Design the rod that turns a pump's crank motion into a plunger's stroke. Distances from the crankpin's axis, in mm.
- Crankpin Ø42.94, 23 wide, hardened and ground; throw 9, up to 1,645 rpm.
- A cap closes the other half of the bearing. Two M6 screws at ±27 bring 13 of thread; the cap's lips stand 1.5 past the joint, outside ±31.32.
- Crosshead pin Ø15 × 28 with 0.5 chamfers, centre at 62, pressed in a flat tongue 10 thick. The tongue reaches 16 toward the crank; the solid crosshead starts 12.5 beyond the pin.
- Room: 24 high and 30 wide round the crosshead pin; ±34.5 across at the crankpin.
- Load: 6.15 kN push, about 0.5 kN pull, with ±8.3° of swing.
- Splash oil only.
- Three per pump, 24,000 a year.

The load is nearly all push, and the tongue sits in the middle, so the small end is a fork. At 24,000 a year the rod is die cast in aluminium A380, then milled, drilled and bored.

The big end is 22 mm wide: 6,150 / (43 × 22) = 6.5 MPa, low enough for the aluminium to run on the ground steel without a shell. Wear still needs an endurance test. The fork's cheeks are 8.3 mm thick and carry about 26 MPa on the pin. Their oil holes are on the far side, away from the push.

The fork's gap is 11.4 mm at the pin, 0.7 mm clear of the tongue on each side. Draft narrows it toward the crank, to 10.56 mm at the tongue's end, where only 0.28 mm is left on each side. An 11.5 mm eye radius clears the crosshead by 1 mm. A web joins the cheeks up to 2 mm short of the tongue.

Steps at ±31.3 mm, 1.8 mm deep, locate the cap's lips. Rod and cap are bolted together for boring and stay a pair.

The part in FreeCAD (millimetres):

```python
"""Connecting rod."""

from math import cos, degrees, radians, sqrt, tan
import FreeCAD as App
import Part
from FreeCAD import Vector

ROD_LENGTH = 62
DRAFT = 1.5
LEAN = tan(radians(DRAFT))
BIG_END_D = 43
ROD_W, ROD_SHELL_R, ROD_SHANK, ROD_BLEND, EYE_R, EYE_W, FORK_GAP = 22, 26.5, (9, 7.5), 8, 11.5, 28, 11.4
ROD_BOLT_Z = 27
ROD_BOSS_R = 6.5
ROD_BOSS = 14
STEP_AT = 31.3
STEP_DEPTH = 1.8
EYE_OIL_D = 2.5
EYE_OIL_AT = (EYE_W + FORK_GAP) / 4
PIN_D = 15
PIN_FIT = 0.03
CROSSHEAD_TAIL = 16

X = Vector(1, 0, 0)
Z = Vector(0, 0, 1)


def mirrored(half):
    """A whole, closed outline from its right half."""
    return [*half, *[(-u, v) for u, v in reversed(half)], half[0]]


def line(p, q):
    return Part.LineSegment(p, q).toShape()


def arc(p, centre, q):
    """The shorter arc from p to q."""
    middle = (p - centre) + (q - centre)
    middle.normalize()
    return Part.Arc(p, centre + middle * (p - centre).Length, q).toShape()


def drafted(outline, height):
    """A solid from x = 0 to x = height; outline(inset, x) gives the edges of a section."""
    foot = outline(0, 0)
    top = outline(height * LEAN, height)
    faces = [Part.Face(Part.Wire(foot)), Part.Face(Part.Wire(top))]
    for a, b in zip(foot, top):
        p, q = a.valueAt(a.FirstParameter), b.valueAt(b.FirstParameter)
        if isinstance(a.Curve, Part.Circle):
            angle = degrees(a.LastParameter - a.FirstParameter)
            faces.append(line(p, q).revolve(a.Curve.Center, a.Curve.Axis, angle))
        else:
            r, s = b.valueAt(b.LastParameter), a.valueAt(a.LastParameter)
            faces.append(Part.Face(Part.makePolygon([p, q, r, s, p])))
    return Part.makeSolid(Part.makeShell(faces))


def tapered_block(z1, size1, z2, size2):
    """A block around the z axis, with its x and y sizes at z1 and at z2."""
    (w1, d1), (w2, d2) = size1, size2
    block = Part.makeWedge(-w1 / 2, z1, -d1 / 2, -d2 / 2, -w2 / 2, w1 / 2, z2, d1 / 2, d2 / 2, w2 / 2)
    block.rotate(Vector(0, 0, 0), X, 90)
    return block


def big_end_bore():
    """The room of the crankpin, with an oil relief cast along both joint edges; the bore lies along x."""
    r = BIG_END_D / 2
    bore = Part.makeCylinder(r, 2 * ROD_W, Vector(-ROD_W, 0, 0), X)
    relief = Part.makePolygon([Vector(-ROD_W, u, v) for u, v in mirrored([(r + 1, -2), (r - 1.2, 6)])])
    return bore.fuse(Part.Face(relief).extrude(X * (2 * ROD_W)))


def fork_gap(top=ROD_LENGTH + 15):
    """The room of the plunger rod's tongue, between the cheeks."""
    def size(z):
        return FORK_GAP + 2 * (z - ROD_LENGTH) * LEAN, 2 * (EYE_R + 1 + (z - ROD_SHELL_R) * LEAN)

    shell = Part.makeCylinder(ROD_SHELL_R + 0.1, ROD_W, Vector(-ROD_W / 2, 0, 0), X)
    bottom = BIG_END_D / 2
    return tapered_block(bottom, size(bottom), top, size(top)).cut(shell)


def side(inset, x):
    """Big end, shank and small end, with blends between them."""
    shell = Vector(x, 0, 0)
    eye = Vector(x, 0, ROD_LENGTH)
    along = Vector(0, ROD_SHANK[1] - ROD_SHANK[0], ROD_LENGTH)
    along.normalize()
    out = Vector(0, along.z, -along.y)

    # centres of the right blends
    reach = ROD_SHANK[0] * out.y + ROD_BLEND
    low = shell + out * reach + along * sqrt((ROD_SHELL_R + ROD_BLEND) ** 2 - reach ** 2)
    reach -= ROD_LENGTH * out.z
    high = eye + out * reach - along * sqrt((EYE_R + ROD_BLEND) ** 2 - reach ** 2)

    blend = ROD_BLEND + inset
    a = shell + (low - shell) * ((ROD_SHELL_R - inset) / (ROD_SHELL_R + ROD_BLEND))
    b = low - out * blend
    c = high - out * blend
    d = eye + (high - eye) * ((EYE_R - inset) / (EYE_R + ROD_BLEND))
    a2, b2, c2, d2, low2, high2 = [Vector(p.x, -p.y, p.z) for p in (a, b, c, d, low, high)]
    return [
        arc(a, low, b),
        line(b, c),
        arc(c, high, d),
        Part.Arc(d, eye + Z * (EYE_R - inset), d2).toShape(),
        arc(d2, high2, c2),
        line(c2, b2),
        arc(b2, low2, a2),
        Part.Arc(a2, shell - Z * (ROD_SHELL_R - inset), a).toShape(),
    ]


def ear(inset, x):
    """Both ears in one block, with rounded upper corners."""
    r = 1.5
    y = ROD_BOLT_Z + ROD_BOSS_R
    right = Vector(x, y - r, ROD_BOSS - r)
    left = Vector(x, r - y, ROD_BOSS - r)
    p = [
        Vector(x, inset - y, inset - 3),
        Vector(x, y - inset, inset - 3),
        Vector(x, y - inset, ROD_BOSS - r),
        Vector(x, y - r, ROD_BOSS - inset),
        Vector(x, r - y, ROD_BOSS - inset),
        Vector(x, inset - y, ROD_BOSS - r),
    ]
    return [
        line(p[0], p[1]),
        line(p[1], p[2]),
        arc(p[2], right, p[3]),
        line(p[3], p[4]),
        arc(p[4], left, p[5]),
        line(p[5], p[0]),
    ]


def connecting_rod_casting():
    """From the joint face of the big end toward +z."""
    # big end, shank and small end
    half = drafted(side, ROD_W / 2)

    # the eyes are wider than the shank
    eye_h = (EYE_W - ROD_W) / 2
    eye = Part.makeCone(
        EYE_R - 0.4, EYE_R - 0.4 - eye_h * tan(radians(3)), eye_h, Vector(ROD_W / 2, 0, ROD_LENGTH), X
    )

    # ears for the screws
    ears = drafted(ear, ROD_BOSS_R)

    # web between the cheeks
    web_z = ROD_SHELL_R - 2
    web_h = ROD_LENGTH - CROSSHEAD_TAIL - ROD_SHELL_R
    narrowing = 2 * web_h * tan(radians(3))
    web = tapered_block(
        web_z, (FORK_GAP + 3, 5.5), web_z + web_h, (FORK_GAP + 3 - narrowing, 5.5 - narrowing)
    )

    below_joint = Part.makeBox(
        4 * ROD_SHELL_R,
        4 * ROD_SHELL_R,
        2 * ROD_SHELL_R,
        Vector(-2 * ROD_SHELL_R, -2 * ROD_SHELL_R, -2 * ROD_SHELL_R),
    )
    half = half.fuse(eye).fuse(ears)
    return (
        half.fuse(half.mirror(Vector(0, 0, 0), X))
        .removeSplitter()
        .cut(fork_gap())
        .fuse(web)
        .cut(below_joint)
        .cut(big_end_bore())
    )


pin_hole = Part.makeCylinder((PIN_D + PIN_FIT) / 2, 2 * EYE_W, Vector(-EYE_W, 0, ROD_LENGTH), X)
bolt_holes = [
    Part.makeCylinder(6 / 2, ROD_BOSS + 1, Vector(0, y, 0))
    for y in (-ROD_BOLT_Z, ROD_BOLT_Z)
]
oil_holes = [
    Part.makeCylinder(EYE_OIL_D / 2, EYE_R + 1, Vector(x, 0, ROD_LENGTH))
    for x in (-EYE_OIL_AT, EYE_OIL_AT)
]
# steps for the cap's lips
steps = [
    Part.makeBox(ROD_W, 10, 2 * STEP_DEPTH, Vector(-ROD_W / 2, y - 5, -STEP_DEPTH))
    for y in (-(STEP_AT + 5), STEP_AT + 5)
]

result = connecting_rod_casting()
for tool in [pin_hole, *bolt_holes, *oil_holes, *steps]:
    result = result.cut(tool)
result = result.removeSplitter()
Part.show(result)
```
